The lever inside the thumb of an infant prosthetic hand; an elastic cord turns it shut. Datum: axle centre, axle along y, thumb toward −x, z up, thumb open. Shut is 32° further up. Sizes in mm.

- Bushing: pressed in from −y, 6.52 outside. Its flange lies on the arm at y = −4.9, and its other end reaches y = 5.9. Hard cheeks stand at y = ±6.
- Soft slot: 9 wide in front of x = −21, and 12.6 wide behind that. Its soft floor, at z = −9.5, is the open stop and ends at x = −16; behind that lies the hard core's floor, at z = −11, with 3 mm round corners along both sides. Over the hub the roof is 13 above the axle. Over the crank it rises from 14 at x = −16 to 17 between x = −10 and −5; there a 6.5 mm fingertip must keep its room when the thumb shuts.
- Hard stop, 4° past shut: an upright wall 5 behind the axle, from 8 above it upward. The corner above it, at the +y cheek, is rounded.
- Cord: 3.3 thick when taut, in the plane y = 0, centred 6.65 from the axle round its back, up to 25 N. It ends in a crimp 5.2 across and 4 long.
- Soft thumb, when shut: centred from (−34, 17) to (−33, 32), 15 to 20 wide, leaning to +y.
- Loads: 90 N at 51 from the axle, either way; 90 N sideways at 43.
- Wet use. 300 a year.

The arm has to be slim in the slot yet strong at hub and stop. It is milled from 6061-T6, mostly as a 7 mm plate that clears the 9 mm slot.

- **Hub:** 10.6 mm wide, to back the bushing. Its 5 mm rim carries the taut cord at 6.65 mm.
- **Ear:** it stands beside the cord, from y = 2.3 to 5.7, and meets the wall about 8.6 mm above the axle. 90 N at the tip becomes 530 N there, or about 125 MPa. A 1.5 mm bevel lets it swing past the rounded corner.
- **Cord end:** the crimp sits in a 6.5 × 5.4 mm window through the crank, behind a 3.5 mm web with a 4.1 mm hole. Drilled corner reliefs let it seat flat. The window weakens the crank, so a 9.8 mm wide boss surrounds most of it.
- **Crank:** when shut it falls by 22° toward its knee, which leaves about 7 mm under the roof for a fingertip.
- **Underside:** a straight stretch at z = −9.5 lands flat on the slot's floor.
- **Tang:** thinned to 5 mm on the −y side, since the thumb leans the other way. Three 2.5 mm holes key the rubber.

CAD program (CadQuery, mm):

```python
"""Thumb arm."""

import math
import cadquery as cq

WRIST_D = 33
PIVOT_Z = 16
OPEN = 32  # degrees, for a grasp of 25 mm
SLOT_FLOOR = 6.5
EDGE = 0.3
GAP_W = 12
BUSH_OD = 6.5
BUSH_L = GAP_W - 0.2
BUSH_FLANGE_T = 1
BUSH_PROUD = 0.2  # its small end keeps the arm off the far cheek
CORD_HOLE = 4.1
CRIMP_D = 5.2
ARM_T, ARM_CHAMFER = 7, 0.5
EYE_R = 5  # the cord lies on the eye's rim
HUB_X = -5.5  # behind this the arm is as wide as the bushing's seat
BOSS_X, BOSS_LAND = -14, 1.5  # a boss carries the thumb's load round the cage and the cord's hole; the broken edges end short of it
STOP_Z = SLOT_FLOOR - PIVOT_Z
DIP = 22  # degrees by which the shut crank falls toward its knee, away from the slot's roof
CRANK = -OPEN - DIP  # degrees about y; in this frame the crank runs along -x
ELBOW_X, CRANK_TOP, KNEE_X = -3, 11.8, -13.5
CRANK_CORNERS = [(ELBOW_X, EYE_R, 2), (ELBOW_X, CRANK_TOP, 2), (KNEE_X, CRANK_TOP, 5)]  # x, z, radius, in the crank's frame
ARM_CORNERS = [(-31.5, -4, 4), (-43, 12.5, 2.2), (-47, 9.5, 2.2), (-36, -8.5, 6), (-23.5, STOP_Z, 4), (-10.5, STOP_Z, 4), (-5, -5.5, 5)]
OVERSHUT = 4  # degrees past shut
EAR = -OPEN - OVERSHUT  # degrees about y; in this frame the wall stands upright
EAR_TOP, EAR_Y = 10.3, 2.3
EAR_CORNERS = [(EYE_R, EAR_TOP, 1), (1.5, EAR_TOP, 2)]
EAR_BEVEL = 1.5  # its top swings clear of the round corner between the core's far cheek and bridge
TANG_X, TANG_T = -33, 5  # inside the thumb it is thinned on the side that the thumb leans away from
TANG_KEYS, TANG_KEY_D = [(-35.5, -3.5), (-39, 2), (-42.5, 7.3)], 2.5  # holes that key the cover
ANCHOR_X, ANCHOR_Z = -6.5, 7.2  # in the crank's frame
CAGE_L, CAGE_H, CAGE_R = 6.5, CRIMP_D + 0.2, 1.5
RELIEF_D, RELIEF_IN = 2, 0.7  # drilled corners let the crimp seat flat
HUB_NEAR, HUB_FAR = BUSH_FLANGE_T - BUSH_L / 2, BUSH_L / 2 - BUSH_PROUD
BOSS_T = -2 * HUB_NEAR  # centred, and flush with the hub's near face: the open arm clears the round corners of the core's floor


def on_crank(x, z, frame=CRANK):
    """A point of the crank's frame, or of the ear's, in the arm's side view."""
    turn = math.radians(frame)
    return x * math.cos(turn) + z * math.sin(turn), z * math.cos(turn) - x * math.sin(turn)


def arm_outline(y, ear=False):
    """Side view of the arm, with or without its ear; its lower edge leaves the eye toward the neck's corner."""
    x, z, _ = ARM_CORNERS[-1]
    leaves = math.atan2(z, x) + math.acos(EYE_R / math.hypot(x, z))
    top, bottom = on_crank(0, EYE_R), (EYE_R * math.cos(leaves), EYE_R * math.sin(leaves))
    corners = [(*on_crank(x, z), radius) for x, z, radius in CRANK_CORNERS] + ARM_CORNERS
    if ear:
        corners = [*((*on_crank(x, z, EAR), radius) for x, z, radius in EAR_CORNERS), (*top, CRANK_CORNERS[0][2]), *corners]
        top = on_crank(EYE_R, 0, EAR)
    points = [cq.Vector(*point) for point in (top, *(corner[:2] for corner in corners), bottom)]
    outline = cq.Workplane("XZ", origin=(0, y, 0)).moveTo(*top)
    for before, corner, after, (_, _, radius) in zip(points, points[1:], points[2:], corners):
        back, ahead = (before - corner).normalized(), (after - corner).normalized()
        half = back.getAngle(ahead) / 2
        start = corner + back * (radius / math.tan(half))
        middle = corner + (back + ahead).normalized() * (radius / math.sin(half) - radius)
        end = corner + ahead * (radius / math.tan(half))
        outline = outline.lineTo(start.x, start.y).threePointArc((middle.x, middle.y), (end.x, end.y))
    return outline.lineTo(*bottom).threePointArc((EYE_R, 0), top).close()


def arm_blank():
    """The arm without its holes: a plate with broken edges, the boss round the cage, the wide hub, and the ear."""
    blank = arm_outline(ARM_T / 2).extrude(ARM_T).faces("<Y or >Y").edges().chamfer(ARM_CHAMFER)
    for ear, x, near, far in ((False, BOSS_X - BOSS_LAND, -ARM_T / 2, ARM_T / 2), (False, BOSS_X, -BOSS_T / 2, BOSS_T / 2),
                              (False, HUB_X, HUB_NEAR, HUB_FAR), (True, HUB_X, EAR_Y, HUB_FAR)):
        front = cq.Workplane("XY").box(WRIST_D, WRIST_D, WRIST_D, centered=(False, True, True)).translate((x, 0, 0))
        blank = blank.union(arm_outline(far, ear).extrude(far - near).intersect(front))
    bevel = (  # the ear's bevel
        cq.Workplane("YZ")
        .polyline([(HUB_FAR, EAR_TOP - EAR_BEVEL), (HUB_FAR, EAR_TOP), (HUB_FAR - EAR_BEVEL, EAR_TOP)])
        .close()
        .extrude(EYE_R)
        .rotate((0, 0, 0), (0, 1, 0), EAR)
    )
    return blank.cut(bevel)


def cage_reliefs():
    """The two drilled corners beside the crimp's seat, in the arm's side view."""
    return [on_crank(ANCHOR_X - RELIEF_IN, ANCHOR_Z + side * (CAGE_H / 2 - RELIEF_IN)) for side in (-1, 1)]


def make_thumb_arm():
    keys = cq.Workplane("XZ").pushPoints(TANG_KEYS).circle(TANG_KEY_D / 2).extrude(ARM_T, both=True)
    cage = (
        cq.Workplane("XY")
        .box(CAGE_L, 2 * ARM_T, CAGE_H)
        .edges("|Y")
        .fillet(CAGE_R)
        .translate((ANCHOR_X - CAGE_L / 2, 0, ANCHOR_Z))
        .rotate((0, 0, 0), (0, 1, 0), CRANK)
    )
    reliefs = cq.Workplane("XZ").pushPoints(cage_reliefs()).circle(RELIEF_D / 2).extrude(ARM_T, both=True)
    thinning = (
        cq.Workplane("XY")
        .box(WRIST_D, ARM_T - TANG_T, WRIST_D, centered=(False, False, True))
        .translate((TANG_X - WRIST_D, -ARM_T / 2, 0))
    )
    cord = (  # the cord's way through the elbow
        cq.Workplane("YZ", origin=(ELBOW_X, 0, ANCHOR_Z))
        .circle(CORD_HOLE / 2)
        .extrude(ELBOW_X - ANCHOR_X + CAGE_R, both=True)
        .rotate((0, 0, 0), (0, 1, 0), CRANK)
    )
    return (
        arm_blank()
        .cut(keys)
        .cut(cage)
        .cut(reliefs)
        .cut(thinning)
        .copyWorkplane(cq.Workplane("XZ", origin=(0, HUB_NEAR, 0)))
        .pushPoints([(0, 0)])
        .cskHole(BUSH_OD, BUSH_OD + 2 * EDGE, 90)
        .cut(cord)
    )


result = make_thumb_arm()
```
